Inside a drone's nose one part must hold down a servo and a battery plug, and carry a circuit board and a screen. Datum: craft's centre, mm ahead; z above the floor.
- Posts: 16.5 ahead, 8.4 each side, tops z 29.2, for 1.4 mm screws.
- Servo: 19.4 to 35.4 ahead, 6 left to 7.5 right, top z 29.2.
- Plug: 7.4 to 11.4 ahead, 6 wide, top z 17.4.
- Board: 35.1 × 22 mm, from 34.1 ahead, underside z 32.8, on the same screws. A thumb presses its switch, 26 ahead.
- Screen: 1 mm thick, 15.8 wide, front face 35.3 ahead, foot z 30.2.
- The camera head's two heels land at z 32.8, 7.2 to 8.4 each side, about 36 ahead.
- A flat cable rises 17 ahead; servo leads and cooling air pass too.

Yearly need: 200,000.

One moulding under two screws does all four jobs, which saves hand work. ABS is stiff and keeps its size.

The deck is 0.95 mm thick and lies on the servo's top. Two ribs reach 3 mm down beside the servo, 0.1 mm clear, and stop it moving sideways. At the rear a finger 1.1 mm thick reaches 11.8 mm down onto the plug, so the plug cannot lift when a battery is pushed in.

The screws pass through two sleeves that set the board's height and clamp it. The switch is well ahead of them, so a rib along each side supports the board from the sleeves to the front, and the thumb presses on a board that is held up at both sides, not on a free end. At the front these ribs meet two holders with 1.04 mm grooves for the 1 mm screen. The holders' tops take the head's heels.

The rear window lets the flat cable and the air through. The front one lies wholly over the servo, so nothing passes there; it saves plastic and bares the servo's top to the air. The servo's leads run aft under the deck, to the right of the finger. The mould parts in the middle of the deck and needs no slides.

CAD program (build123d, mm):

```python
"""Board tray. Holds the servo and the battery plug down, and carries the video board and the nose insert, which is the screen.

The origin lies on the floor at the craft's centre. The nose points to -x, so what lies ahead has a negative x; +y is the craft's right.
"""

import math
from build123d import *

WALL = 1.0
DRAFT = math.tan(math.radians(0.7))
CLEAR_D = 1.6
CHEEK_Z = 34
NOTCH_X = -36.4
BAY_X = -7.5
TILT_Z = CHEEK_Z
LINK_L = 17
LINK_ANGLE = -31
SERVO_Z = TILT_Z + LINK_L * math.sin(math.radians(LINK_ANGLE))
SERVO_T = 8
SERVO_Y0 = -6
SERVO_Y1 = 7.5
VIDEO_Z = 32.8
TRAY_Z, TRAY_X1, TRAY_Y, TRAY_T, TRAY_RIB = SERVO_Z + SERVO_T / 2, BAY_X + 0.9, 9, 0.95, 1.1
TRAY_SCREWS = [(-16.5, y) for y in (-8.4, 8.4)]
INSERT_X, INSERT_T = NOTCH_X + WALL + 0.1, 1.0
LID_Z = 17.4
PLUG_W = 6
SIDES = (-1, 1)


def posts(places, root, tip, d, draft=DRAFT):
    """Round posts or core pins along z: d across at the tip, and drafted toward the root."""
    height, down = abs(tip - root), tip < root
    plane = lambda x, y: Plane((x, y, root), z_dir=(0, 0, -1 if down else 1))
    return [Solid.make_cone(d / 2 + height * draft, d / 2, height, plane(x, y)) if draft else Solid.make_cylinder(d / 2, height, plane(x, y)) for x, y in places]


def block(x0, x1, y0, y1, root, tip, draft=DRAFT):
    """A rib or pocket along z: these sizes at the tip, and drafted toward the root."""
    (x0, x1), (y0, y1), grow = sorted((x0, x1)), sorted((y0, y1)), abs(tip - root) * draft
    outline = lambda z, g: Wire.make_polygon([(x0 - g, y0 - g, z), (x1 + g, y0 - g, z), (x1 + g, y1 + g, z), (x0 - g, y1 + g, z)])
    return Solid.make_loft([outline(root, grow), outline(tip, 0)], ruled=True)


top = TRAY_Z + TRAY_T
with BuildPart() as tray:
    with BuildSketch(Plane.XY.offset(TRAY_Z)) as plan:
        with Locations((NOTCH_X - 0.1, 0)):
            Rectangle(TRAY_X1 - NOTCH_X + 0.1, 2 * TRAY_Y, align=(Align.MIN, Align.CENTER))
        fillet(plan.vertices().group_by(Axis.X)[-1], 1.5)
        with Locations(*TRAY_SCREWS):
            Circle(CLEAR_D / 2 + TRAY_RIB + 0.1)
        for x, length, width in ((-27.4, 10.8, 11), (-14.6, 10, 12.6)):
            with Locations((x, 0)):
                RectangleRounded(length, width, 1.5, mode=Mode.SUBTRACT)
    extrude(amount=TRAY_T)
    add(posts(TRAY_SCREWS, top, VIDEO_Z, CLEAR_D + 2 * TRAY_RIB) + posts([(TRAY_X1 - 1.2, side * 5.6) for side in SIDES], top, VIDEO_Z, 1.5))
    # on each side a holder for the insert, and a rib under the board that carries the push on the power button
    for side in SIDES:
        add(block(NOTCH_X, INSERT_X + INSERT_T + TRAY_RIB, side * 7, side * (TRAY_Y - 0.05), top, VIDEO_Z))
        add(block(INSERT_X + INSERT_T + 0.5, TRAY_SCREWS[0][0], side * (TRAY_Y - 0.05 - TRAY_RIB), side * (TRAY_Y - 0.05), top, VIDEO_Z))
    add(block(INSERT_X - 0.02, INSERT_X + INSERT_T + 0.02, -8, 8, top + 5, top), mode=Mode.SUBTRACT)
    add([block(-25, -21, SERVO_Y0 - 0.1 - TRAY_RIB, SERVO_Y0 - 0.1, TRAY_Z, TRAY_Z - 3), block(-25, -21, SERVO_Y1 + 0.1, SERVO_Y1 + 0.1 + TRAY_RIB, TRAY_Z, TRAY_Z - 3)])
    add(block(BAY_X - TRAY_RIB - 0.1, BAY_X - 0.1, -PLUG_W / 2 + 0.8, PLUG_W / 2 - 0.8, TRAY_Z, LID_Z))
    add(posts(TRAY_SCREWS, TRAY_Z, VIDEO_Z, CLEAR_D, 0), mode=Mode.SUBTRACT)

result = tray.part
```
